Between the port plate and the cells of a fuel cell stack, this block leads three fluids from six round ports to six passages, and carries the clamp force. Origin: pack centre on the port plate's back; millimetres.
- Ports, u/v/bore: air 186/40/36 and -177/-43/35; coolant 186/-12/34 and -107/12/42; hydrogen 178/-53/28 and -167/48/28.
- The aluminium plate's holes are 7.8 larger than the bores; port seals meet the block 19 in front of the plate's back, with cuffs needing a 1.7 gap there.
- Passages start 40 behind the plate: air, 31 x 48, 186.5/44 and -186.5/-36; coolant, 25 x 40 at 189.5/-8 and 25 x 32 at -189.5/12; hydrogen, 31 x 24, 186.5/-48 and -186.5/56.
- Rubber gaskets, 2 thick and 6 wide, part the ducts there, squeezed 25%.
- Room 420 x 150. Clamp force 54 kN.
- Deionised coolant, 95 °C, must not touch aluminium.
- 1,000 a year.

Hot deionised coolant and a steady clamp load both point to PPS with 40% glass. One injection moulding does the whole job: a box 418 x 148 x 40, closed by a 3 mm floor at the port plate and open toward the cells, so the tool pulls straight with 0.5 degrees of draft.

Six liners grow from the floor, 19 long with 3.3 mm walls, and line the plate's holes. Their tips step down to 2.2 mm, which leaves the 1.7 gap for the seal cuffs.

Behind each port, 3 mm walls form a room that reaches its passage. Most line up; the coolant outlet is offset by 82.5, so its room runs straight sideways from port to passage.

Ribs 2.2 thick fill the rest. If the middle grid alone took 54 kN, its roughly 4,350 mm² would see 12 MPa. The duct walls stand back by 1.5 for the 2 mm gaskets, so the ribs are the hard stop that sets their squeeze at 25%.

The part in CadQuery (millimetres):

```python
"""Manifold block. One moulding: the six port liners, the ducts behind them, and a grid of ribs that carries the clamp force to the port plate."""

import math
import cadquery as cq

END_T = 22
PORTS = {
    "air in": (186, 139, 36, 58),
    "coolant in": (186, 87, 34, 56),
    "hydrogen out": (178, 46, 28, 53),
    "hydrogen in": (-167, 147, 28, 53),
    "coolant out": (-107, 111, 42, 68),
    "air out": (-177, 56, 35, 59),
}
PORT_RECESS = 3
LINER_WALL = 3.5
LINER_TIP_WALL = 2.2
LINER_TIP_L = 6.5
CELL_W, CELL_H, CELL_R, PACK_Z = 420, 150, 8, 99
FIELD_V = 4  # field and passages lie this far above the middle, so that their floor drains into the air outlet
HEADER_R = 3
LIP_V = 67
LIP_CROSS = (-36, 12)
BLOCK_T, BLOCK_WALL, BLOCK_RIB, MOULD_DRAFT, MOULD_R, ROOT_R = 40, 3, 2.2, 0.5, 0.6, 0.4
BLOCK_W, BLOCK_H = CELL_W - 2, CELL_H - 2  # its liners place it; it stays 1 clear of its room on each side
DUCT_NEAR, DUCT_TURN, DUCT_FAR = -148, -80, 160  # u of the walls round the ducts
DUCT_BOTTOM, DUCT_SPLIT, DUCT_TOP = -18, 31, 42
BLOCK_GRID = (7, 6)  # the ribs are staggered against the duct walls
FLAT_GASKET_GAP = 1.5
DUCT_GASKET_W, GASKET_ROOM = 6, 0.3


def ducts():
    """For each port, the middle lines of the walls round the room that leads from it to its passage. The air outlet's floor is level with its port."""
    u, v = (BLOCK_W - BLOCK_WALL) / 2, (BLOCK_H - BLOCK_WALL) / 2
    (low, high), roof = (FIELD_V + cross for cross in LIP_CROSS), FIELD_V - LIP_CROSS[1]
    room = lambda u0, u1, v0, v1: [(u0, v0), (u1, v0), (u1, v1), (u0, v1)]
    return {
        "air in": room(DUCT_FAR, u, high, v),
        "coolant in": room(DUCT_FAR, u, low, high),
        "hydrogen out": room(DUCT_FAR, u, -v, low),
        "hydrogen in": room(-u, DUCT_NEAR, DUCT_SPLIT, v),
        "coolant out": [(-u, roof), (DUCT_NEAR, roof), *room(DUCT_NEAR, DUCT_TURN, DUCT_BOTTOM, DUCT_TOP), (DUCT_NEAR, DUCT_SPLIT), (-u, DUCT_SPLIT)],
        "air out": room(-u, DUCT_NEAR, FIELD_V - LIP_V, roof),
    }


def duct_faces(names, inset, radius):
    """These rooms, shrunk by inset from the middle of their walls."""
    rooms = cq.Sketch()
    for name in names:
        walls = cq.Wire.makePolygon([cq.Vector(*point) for point in ducts()[name]], close=True)
        rooms = rooms.face(walls.offset2D(-inset, "intersection")[0])
    return rooms.clean().vertices().fillet(radius)


def liner_outside(radius):
    """A liner for a bore of this radius, from its end at z = 0. Its tip is stepped down for the cuff of the port seal."""
    length, slope = END_T - PORT_RECESS, math.tan(math.radians(MOULD_DRAFT))
    tip, root = radius + LINER_TIP_WALL, radius + LINER_WALL
    step = (tip + LINER_TIP_L * slope, LINER_TIP_L)
    return (
        cq.Workplane("XZ")
        .polyline([(0, 0), (tip, 0), step, (root - (length - LINER_TIP_L) * slope, LINER_TIP_L), (root, length), (0, length)])
        .close()
        .revolve(360, (0, 0), (0, 1))
        .edges(cq.selectors.RadiusNthSelector(1))
        .fillet(MOULD_R)
    )


side, edge = (BLOCK_W - BLOCK_WALL) / 2, (BLOCK_H - BLOCK_WALL) / 2
fields = [
    (DUCT_TURN, DUCT_FAR, -edge, edge, *BLOCK_GRID), (DUCT_NEAR, DUCT_TURN, -edge, DUCT_BOTTOM, 2, 2),
    (DUCT_NEAR, DUCT_TURN, DUCT_TOP, edge, 2, 1), (-side, DUCT_NEAR, -edge, FIELD_V - LIP_V, 1, 1),
]
liner, slope = END_T - PORT_RECESS, math.tan(math.radians(MOULD_DRAFT))

outline = cq.Sketch().rect(BLOCK_W, BLOCK_H).vertices().fillet(CELL_R)
block = cq.Workplane("XY", origin=(0, 0, BLOCK_T)).placeSketch(outline).extrude(-BLOCK_T, taper=MOULD_DRAFT)
block = block.cut(
    cq.Workplane("XY", origin=(0, 0, BLOCK_T))
    .placeSketch(duct_faces(PORTS, BLOCK_WALL / 2, BLOCK_WALL / 2))
    .extrude(BLOCK_WALL - BLOCK_T, taper=MOULD_DRAFT)
)
for u0, u1, v0, v1, columns, rows in fields:
    wide, tall = (u1 - u0 - BLOCK_WALL + BLOCK_RIB) / columns, (v1 - v0 - BLOCK_WALL + BLOCK_RIB) / rows
    cells = (
        cq.Sketch()
        .rarray(wide, tall, columns, rows)
        .rect(wide - BLOCK_RIB, tall - BLOCK_RIB)
        .reset()
        .vertices()
        .fillet(BLOCK_RIB / 2)
    )
    block = block.cut(
        cq.Workplane("XY", origin=((u0 + u1) / 2, (v0 + v1) / 2, BLOCK_T))
        .placeSketch(cells)
        .extrude(BLOCK_WALL - BLOCK_T, taper=MOULD_DRAFT)
    )
block = block.edges().filter(lambda e: abs(e.Center().z - BLOCK_WALL) < 0.01).fillet(MOULD_R)

# The duct walls stand back for the gaskets; the ribs are their hard stop
block = block.cut(
    cq.Workplane("XY", origin=(0, 0, BLOCK_T))
    .placeSketch(duct_faces(PORTS, -DUCT_GASKET_W / 2 - GASKET_ROOM, HEADER_R))
    .extrude(-FLAT_GASKET_GAP)
)
block = (
    block.faces()
    .filter(lambda f: BLOCK_T - FLAT_GASKET_GAP + 0.01 < f.Center().z < BLOCK_T - 0.01)
    .edges()
    .filter(lambda e: abs(e.Center().z - (BLOCK_T - FLAT_GASKET_GAP)) < 0.001)
    .fillet(GASKET_ROOM)
)

mouths = [((y, z - PACK_Z, -liner), bore / 2) for y, z, bore, _ in PORTS.values()]
for at, r in mouths:
    block = block.union(liner_outside(r).translate(at))
# The circles along which the liners stand on the block
block = (
    block.edges("%CIRCLE")
    .filter(lambda e: abs(e.Center().z) < 0.01 and e.radius() > CELL_R)
    .fillet(ROOT_R)
)
for at, r in mouths:
    block = block.cut(cq.Solid.makeCone(r, r + (liner + BLOCK_WALL) * slope, liner + BLOCK_WALL, cq.Vector(*at)))

result = block
```
